Printed covers protect the electronics on a rover's flat tray. Something outside each cover must hold it down and let it go again from above.

- Cover wall: upright, with a pilot hole for a 3.5 mm tapping screw, 37 mm above the tray.
- Tray: an M5 screw from above, 12 mm out from the cover's wall.
- The tray ends 24 mm out from that wall, and a housing on the frame begins at 26 mm.
- A hand may pull the cover outwards with 50 N at the screw's height.
- Five a year. The bracket is in plain view, indoors.

An angle does the job with one bend: the upright is screwed to the cover on the bench, and the foot takes the M5 screw from above. Turning the foot outwards keeps that screw in reach with the cover in place.

It is laser-cut from 2.5 mm 5052-H32, which bends to a 2.5 mm inner radius without cracking, and is powder-coated black. The strip is 20 mm wide. A 50 N pull bends the foot most at its screw hole, where 14.5 mm of width remain: 50 x 35.75 / 15.1 = 118 MPa. That is below this sheet's guaranteed yield of about 160 MPa, so the foot springs back. In 2 mm sheet it would be 50 x 36 / 9.7 = 186 MPa, 16% over the guaranteed yield, and such a pull might leave a slight set.

The foot is 23 mm long and stops short of the tray's edge. Its 5.5 mm hole leaves the screw's head clear of the bend. The upright is 46 mm high, which puts 9 mm above the middle of its 4 mm hole.

The model, in CadQuery:

```python
"""Cover bracket."""

import cadquery as cq

EAR_X = 282
SHEET_T, SHEET_R = 2.5, 2.5  # a 50 N pull on the cover leaves no set in the foot
COVER_X = 270
BRACKET_W, BRACKET_L, BRACKET_H, BRACKET_SCREW_Z = 20, 23, 46, 37

BRACKET_FOOT = EAR_X - COVER_X


def angle_bracket(width, height, length, foot_screw, screw_z, screw_hole):
    """x = 0 is the upright's face that lies on the cover's wall; z = 0 is the tray's top."""
    bend = SHEET_R + SHEET_T
    bracket = (
        cq.Workplane("XZ")
        .moveTo(0, height)
        .lineTo(0, bend)
        .tangentArcPoint((bend, 0), relative=False)
        .lineTo(length, 0)
        .lineTo(length, SHEET_T)
        .lineTo(bend, SHEET_T)
        .tangentArcPoint((SHEET_T, bend), relative=False)
        .lineTo(SHEET_T, height)
        .close()
        .extrude(width / 2, both=True)
    )
    foot_hole = cq.Workplane("XY").center(foot_screw, 0).circle(5.5 / 2).extrude(SHEET_T)
    side_hole = cq.Workplane("YZ").center(0, screw_z).circle(screw_hole / 2).extrude(SHEET_T)
    return bracket.cut(foot_hole).cut(side_hole)


COVER_BRACKET = (BRACKET_W, BRACKET_H, BRACKET_L, BRACKET_FOOT, BRACKET_SCREW_Z, 4)

result = angle_bracket(*COVER_BRACKET)
```
